Every pole of a small circuit breaker ends in a terminal where the electrician clamps one copper wire.

- Wire: 14 to 6 AWG; the largest is 4.7 mm across when stranded.
- The breaker's copper tail, 6.6 wide and 1.5 thick, lies inside the terminal. The wire must be pressed straight onto it.
- An M6 screw, 10 mm long, is turned from the front, square to the tail.
- Wire and tail enter from opposite ends along one line.
- Current: 30 A.
- It sits in a moulded pocket in the pole: 10 wide and, at the narrow end of its draft, 16.1 high in the screw's direction and 9.1 long in the wire's.
- Dry, indoor; copper touches it for decades.
- 42 in each panel, 504,000 a year, so pennies count.

A closed collar round tail and wire does the clamping: the screw pushes the wire onto the tail, and the tail onto the collar's floor. Most of the current then goes from copper to copper, and the collar mainly has to hold.

That shape is constant along its length. I have it extruded as a hollow aluminium section and saw off 9 mm pieces, so each piece needs only one drilled and tapped hole.

The opening is 7.4 wide, which gives the 6.6 mm tail 0.4 a side. It is 6.9 high: with the 1.5 mm tail inside, 5.4 remains for a 4.7 mm wire. The floor is 2.9 thick and the sides 1.2. The roof is 6.2, about six threads for the M6 screw. Outside it measures 9.8 x 16, and it is 9 long. That leaves only 0.2 in the pocket's width and 0.1 in its height and length, so the section and the saw cut may come out under size, but not over.

Tin plating keeps the aluminium from corroding against the copper.

The model, in build123d:

```python
"""Pole lug. A collar round the breaker's copper tail, for 14 to 6 AWG."""

from math import dist
from build123d import *

CUT = Mode.SUBTRACT
M6 = 6
STRIP_W = 6.6
POLE_LUG_SIZE = (9, 16, 9.8)
LUG_FLOOR = 2.9
LUG_ROOF = 9.8


def front(y):
    """Sketch plane of x and z; it extrudes toward -y."""
    return Plane.XZ.offset(-y)


def flank(x):
    return Plane.YZ.offset(x)


def outline(plane, corners):
    """A polygon; a corner's third number is its radius."""
    with BuildSketch(plane) as sketch:
        Polygon(*[c[:2] for c in corners], align=None)
        for radius in sorted({c[2] for c in corners if any(c[2:])}):
            vertices = sketch.vertices()
            fillet([min(vertices, key=lambda v: dist((v.X, v.Y), c[:2])) for c in corners if radius in c[2:]], radius)
    return sketch.sketch


def rect(plane, x0, x1, y0, y1, radius=0):
    with BuildSketch(plane) as sketch, Locations(((x0 + x1) / 2, (y0 + y1) / 2)):
        if radius:
            RectangleRounded(abs(x1 - x0), abs(y1 - y0), radius)
        else:
            Rectangle(abs(x1 - x0), abs(y1 - y0))
    return sketch.sketch


def discs(plane, diameter, centres=((0, 0),)):
    with BuildSketch(plane) as sketch, Locations(*centres):
        Circle(diameter / 2)
    return sketch.sketch


(long, high, wide), side = POLE_LUG_SIZE, STRIP_W / 2 + 0.4
with BuildPart() as lug:
    extrude(rect(flank(0), 0, high, -wide / 2, wide / 2, 0.8), long / 2, both=True)
    extrude(outline(flank(0), [(LUG_FLOOR, -side, 0.4), (LUG_ROOF, -side, 0.5), (LUG_ROOF, side, 0.5), (LUG_FLOOR, side, 0.4)]), long, both=True, mode=CUT)
    extrude(discs(front(high), M6), high - LUG_ROOF, mode=CUT)

result = lug.part
```
